Two upright side plates carry the shoulder servos of a desktop robot arm. Each is screwed to the edge of a plastic deck at two points, 30 mm apart. The screws alone would let a plate shift, and the servo's axis with it. Design the piece that sits round each screw and stops that.

Datum: the side plate's outer face. The plate is rigid PVC, 3 mm thick, with a reamed 5.97 mm hole. Behind it the deck has a 6.05 mm hole, 3.5 mm deep. Each hole has a 0.3 mm lead-in at 45 degrees round its outer end. An M4 cap screw with a 7 mm head runs through both and pulls with about 250 N. PVC creeps, so keep the pressure on it below 15 MPa. A stalled servo twists the plate with 1.27 N m, which puts 42 N across each point. The piece must stay in the plate when the plate is taken off. Four per arm make 1,200 a year.

One turned piece can be both hollow dowel and washer. I turn it from 10 mm aluminium 6061 bar, which leaves room for the collar. The body is 6 mm in diameter: it presses into the plate with 0.03 mm and enters the deck with 0.05 mm of play.

It is 6 mm long under its collar: 3 mm in the plate and 3 mm in the deck. The deck's hole is 0.5 mm deeper, so the bush never bottoms and the screw always pulls plate and deck together. The 42 N of a stall presses on the deck's PVC with about 3 MPa.

The collar has to spread the screw's pull. A 7 mm head's width round a 6 mm hole and its lead-in would leave some 4.6 mm² of PVC and 55 MPa. A 9 mm collar bears on 30 mm² outside the hole's lead-in, or about 8 MPa, and is 0.8 mm thick. A 4.1 mm bore passes the screw and leaves a wall of 0.95 mm. The far end tapers by 0.3 mm to start the press.

The model, in OpenSCAD:

```openscad
// Cheek bush.

$fn = 96;

eps = 0.01;

lead_in = 0.3;
// washer and hollow dowel in one, which locates the cheek on the deck
cheek_bush_outer = 6;
cheek_bush_collar = 9;
cheek_bush_length = 6;
sleeve_bore = 4.1;  // M4
washer_collar = 0.8;

// The part that is pressed in, under z = 0, and the collar above it,
// with the bore through both.
module bush(outer, collar_diameter, length, collar, bore) {
    radius = outer / 2;
    rotate_extrude()
        polygon([
            [bore / 2, -length],
            [radius - lead_in, -length],
            [radius, -length + lead_in],
            [radius, 0],
            [collar_diameter / 2, 0],
            [collar_diameter / 2, collar],
            [bore / 2, collar]
        ]);
}

bush(cheek_bush_outer, cheek_bush_collar, cheek_bush_length, washer_collar, sleeve_bore);
```
